Design the idler that turns back a 25 mm wide toothed belt at each end of a robot's telescopic stage, 300 a year. The belt wraps half a turn, its tooth tips must run 22 mm from the axis and its back then lies at 24.7 mm; the idler rides on two ball bearings, 12 x 28 x 8 mm, whose inner rings are held 16 mm apart by a sleeve of 16 mm outside diameter, inside a fork with a 34 mm gap, 1 mm shims at each side and a floor 31 mm from the axis. It reverses constantly at up to 600 rpm, under 1.7 kN in work.

An idler transmits no torque, so it needs no teeth: the belt's tooth tips run on a plain 44 mm cylinder. That makes the whole part a turning job. Aluminium 6061 keeps the inertia low for the constant reversing.

- **Width:** 32 mm, which fills the gap between the shims.
- **Flanges:** 2.5 mm thick and 54 mm across. They leave 27 mm for the 25 mm belt, stand 2.3 mm above its back, and clear the fork's floor by 4 mm.
- **Bearing seats:** one in each end, 8 mm deep and 27.99 mm across. The outer rings turn under a pull that keeps its direction, so they are a light press fit. A 0.5 mm chamfer leads them in.
- **Shoulders:** 2 mm high and 16 mm apart, to match the sleeve. The bore between them is 24 mm and clears the sleeve by 4 mm all round.

The wall between belt and bearing is 8 mm thick.

The part in CadQuery (millimetres):

```python
"""Belt pulley."""

import cadquery as cq

BELT_TIP = 22
PULLEY_W = 32
PULLEY_FLANGE = 54
PULLEY_RIM = 2.5
PULLEY_BEARING = (28, 8)
PRESS = 0.01


def pulley_section():
    """Half of the pulley, from its middle outward: the outside, then the bore."""
    w, seat = PULLEY_W / 2, (PULLEY_BEARING[0] - PRESS) / 2
    outside = [(BELT_TIP, w - PULLEY_RIM), (PULLEY_FLANGE / 2, w - PULLEY_RIM), (PULLEY_FLANGE / 2, w)]
    bore = [(seat + 0.5, w), (seat, w - 0.5), (seat, w - PULLEY_BEARING[1]), (seat - 2, w - PULLEY_BEARING[1])]
    return outside + bore


half = pulley_section()
result = (
    cq.Workplane("XZ")
    .polyline(half + [(r, -z) for r, z in half[::-1]])
    .close()
    .revolve(360, (0, 0), (0, 1))
)
```
